- First gear of a servo's reduction, on the motor's shaft.
- Datum: the step where the flat on the shaft begins, z = 0. The shaft is 2 mm thick; the flat lies 0.8 from the axis and runs to the shaft's end at z = 3.
- Drives a steel wheel: 89 teeth, module 0.3, 20 degree pressure angle, profile shift -0.4, axis 15 mm away, face from z = 1.5 to 2.6. Ratio close to 8:1.
- Turns in a round room 4.8 across, closed at z = 3.3.
- 26,000 rpm in both directions; 0.058 N m at stall, 0.07 with stiff grease.
- Greased, inside a sealed case. 1,500 a year.

An axis distance of 15 at module 0.3 means 100 teeth in all, so this pinion has 11. That few would be undercut at 20 degrees. A shift of +0.4 prevents it, and it balances the wheel's -0.4, so the distance holds.

The tip is then 4.14 across, which leaves 0.33 to the wall of the room. The root is 2.79 over a 2.03 hole: only 0.38 mm of steel under the teeth. I therefore let a broached flat carry the torque, with 0.03 of play for retaining compound, and avoid a press fit that would stretch the thin ring.

The wheel is only 1.1 thick, but I make the pinion 3 long to use the whole flat. The teeth run from end to end, so the hob passes straight through.

The steel is 42CrMo4, hardened to 50 HRC. The tooth force is small, 0.07 / 0.00165 = 42 N.

The model, in build123d:

```python
"""Motor pinion."""

import math
from build123d import *

BREAK = 0.2
MOTOR_PINION = (0.3, 11, 0.4)
PRESSURE_ANGLE, BACKLASH = 20, 0.02  # backlash of each gear
MOTOR_PINION_H = 3
SHAFT_FLAT = 0.8
COMPOUND = 0.03
MOTOR_SHAFT = 2


def tip_d(gear):
    module, teeth, shift = gear
    return module * (teeth + 2 + 2 * shift)


def root_d(gear):
    module, teeth, shift = gear
    return module * (teeth - 2.5 + 2 * shift)


def polar(r, degrees):
    return r * math.cos(math.radians(degrees)), r * math.sin(math.radians(degrees))


def half_tooth(gear, r, thinner=BACKLASH):
    """Half the angle that an involute tooth takes up at radius r."""
    module, teeth, shift = gear
    a, pitch_d = math.radians(PRESSURE_ANGLE), module * teeth
    thick = module * (math.pi / 2 + 2 * shift * math.tan(a)) - thinner
    b = math.acos(min(1, pitch_d / 2 * math.cos(a) / r))
    return math.degrees(thick / pitch_d + (math.tan(a) - a) - (math.tan(b) - b))


def toothed(gear, inner_d=None, outer_d=None, thinner=BACKLASH):
    """A gear's outline between two diameters, with a tooth on +x."""
    low, high = (inner_d or root_d(gear)) / 2, (outer_d or tip_d(gear)) / 2
    flank = [(r, half_tooth(gear, r, thinner)) for r in (low, (low + high) / 2, high)]
    step = 360 / gear[1]
    with BuildSketch() as outline:
        with BuildLine():
            for k in range(gear[1]):
                rising = [polar(r, k * step - a) for r, a in flank]
                falling = [polar(r, k * step + a) for r, a in reversed(flank)]
                ThreePointArc(*rising)
                ThreePointArc(rising[-1], polar(high, k * step), falling[0])
                ThreePointArc(*falling)
                ThreePointArc(falling[-1], polar(low, (k + 0.5) * step), polar(low, (k + 1) * step - flank[0][1]))
        make_face()
    return outline.sketch


def half_section(*corners):
    """Half the section of a round piece, from (diameter, z) corners."""
    with BuildSketch(Plane.XZ) as section:
        Polygon(*[(d / 2, z) for d, z in corners], align=None)
    return section.sketch


def gear_blank(*corners, gear):
    """A turned blank from (diameter, z) corners, with its teeth cut."""
    with BuildPart() as blank:
        revolve(half_section(*corners), Axis.Z)
        extrude(toothed(gear), amount=max(z for _, z in corners), mode=Mode.INTERSECT)
    return blank.part


def rim(d, low, high, edge=BREAK):
    """Corners of a round rim from low to high, chamfered at both ends."""
    return [(d - 2 * edge, low), (d, low + edge), (d, high - edge), (d - 2 * edge, high)]


def flatted_hole():
    """Fits the motor's shaft where it has its flat."""
    with BuildSketch() as section:
        Circle((MOTOR_SHAFT + COMPOUND) / 2)
        with Locations((SHAFT_FLAT + COMPOUND / 2, 0)):
            Rectangle(MOTOR_SHAFT, MOTOR_SHAFT, align=(Align.MIN, Align.CENTER), mode=Mode.SUBTRACT)
    return section.sketch


with BuildPart() as pinion:
    add(gear_blank((0, 0), *rim(tip_d(MOTOR_PINION), 0, MOTOR_PINION_H), (0, MOTOR_PINION_H), gear=MOTOR_PINION))
    extrude(flatted_hole(), amount=MOTOR_PINION_H, mode=Mode.SUBTRACT)

result = pinion.part
```
